Close the encoder's compartment at the back of a motor that is hosed down and must survive immersion to 1 m. Fitters remove this part whenever an encoder is changed, after years of paint and dirt, so it must come off without damage.

It sits on a flat machined face. From that face and the shaft axis: the compartment's mouth is a bore of 70 mm, 8 mm deep, with a lead-in. Four M4 threads lie on the diagonals at radius 40.5. The encoder's wires bend back as far as the face itself and lie up to 30 mm from the axis; they must not be pinched. The face is 121 mm across, with other screw heads on it from radius 49 outward. Behind it the part may stand out by up to 30 mm.

No load but water pressure and handling. 3,000 a year.

Water at 1 m presses with 0.01 MPa, about 38 N over the 70 mm bore, so stiffness is no issue and sealing decides the shape. I use a round spigot with an O-ring: it seals on the bore and does not depend on how hard the screws are pulled. The spigot is 7.5 mm long with 0.1 mm of play, and its groove squeezes a 2 mm cord by a quarter.

The part is die cast in A380, and only the spigot and the seat are turned. The four screw holes are cored.

The rim is 94 mm across, so it stays 2 mm inside the neighbouring screw heads. The middle is raised so that its underside lies 1.5 mm behind the face, clear of the wires. The spigot is hollow to a radius of 30.5 mm for the same reason.

An O-ring holds a cover fast. Two notches under the rim, 8 mm wide, take a screwdriver to prise it off.

The part in CadQuery (millimetres):

```python
"""Encoder cover."""

import cadquery as cq

COVER_PLAY = 0.1
CORD_GROOVE_W = 2.7
CORD_GROOVE = 1.5
DIE_STOCK = 0.5
DIE_WALL = 3
COVER_SCREW_R = 40.5
COVER_D, COVER_T, COVER_RISE, COVER_LIP_D, COVER_LIP = 94, 3.5, 1.5, 70, 7.5
NOTCH_W, NOTCH_H, NOTCH_L = 8, 1.5, 6  # two under the cover's rim, to prise it out of its O-ring
THREADS = {3: (0.5, 3.4), 4: (0.7, 4.5), 5: (0.8, 5.5), 6: (1, 6.6)}


def spigot(d, play, length, way):
    """A spigot with its O-ring groove and lead-in, from its root outward along z (way 1) or against it (-1)."""
    r, root, land = (d - play) / 2, d / 2 - CORD_GROOVE, (length - CORD_GROOVE_W) / 2
    points = [(r, 0), (r, land), (root, land), (root, length - land), (r, length - land), (r, length - 0.8), (r - 0.5, length)]
    return [(x, way * z) for x, z in points]


def pry_notches():
    return (
        cq.Workplane("YX", origin=(0, COVER_D / 2, NOTCH_H))
        .placeSketch(cq.Sketch().rect(2 * NOTCH_L, NOTCH_W).vertices().fillet(1.5))
        .extrude(COVER_T, taper=-10)
        .edges(">Z")
        .fillet(0.6)
        .mirror("XZ", union=True)
    )


COVER_SPIGOT = spigot(COVER_LIP_D, COVER_PLAY, COVER_LIP, -1)

lip, rim, inner = COVER_LIP_D / 2, COVER_D / 2, COVER_LIP_D / 2 - CORD_GROOVE - DIE_WALL
half = (
    cq.Sketch()
    .polygon([
        (0, COVER_RISE),
        (inner, COVER_RISE),
        (inner + 0.6, -COVER_LIP),
        *reversed(COVER_SPIGOT),
        (rim - 0.3 * DIE_STOCK / (COVER_T + DIE_STOCK), 0),
        (rim - 0.3, COVER_T),
        (lip + 1, COVER_T),
        (lip - 2, COVER_RISE + DIE_WALL),
        (0, COVER_RISE + DIE_WALL),
        (0, COVER_RISE),
    ])
    .vertices(cq.selectors.BoxSelector((1, 1, -1), (COVER_D, COVER_LIP, 1)))
    .fillet(1.2)
)

# cored screw holes
core = cq.Solid.makeCone(THREADS[4][1] / 2 + 0.25, THREADS[4][1] / 2, COVER_T + DIE_STOCK)
screw_holes = (
    cq.Workplane("XY", origin=(0, 0, -DIE_STOCK))
    .polarArray(COVER_SCREW_R, 45, 360, 4)
    .eachpoint(lambda loc: core.moved(loc), useLocalCoordinates=True)
)

result = (
    cq.Workplane("XZ")
    .placeSketch(half)
    .revolve(360, (0, 0, 0), (0, 1, 0))
    .cut(screw_holes)
    .cut(pry_notches())
)
```
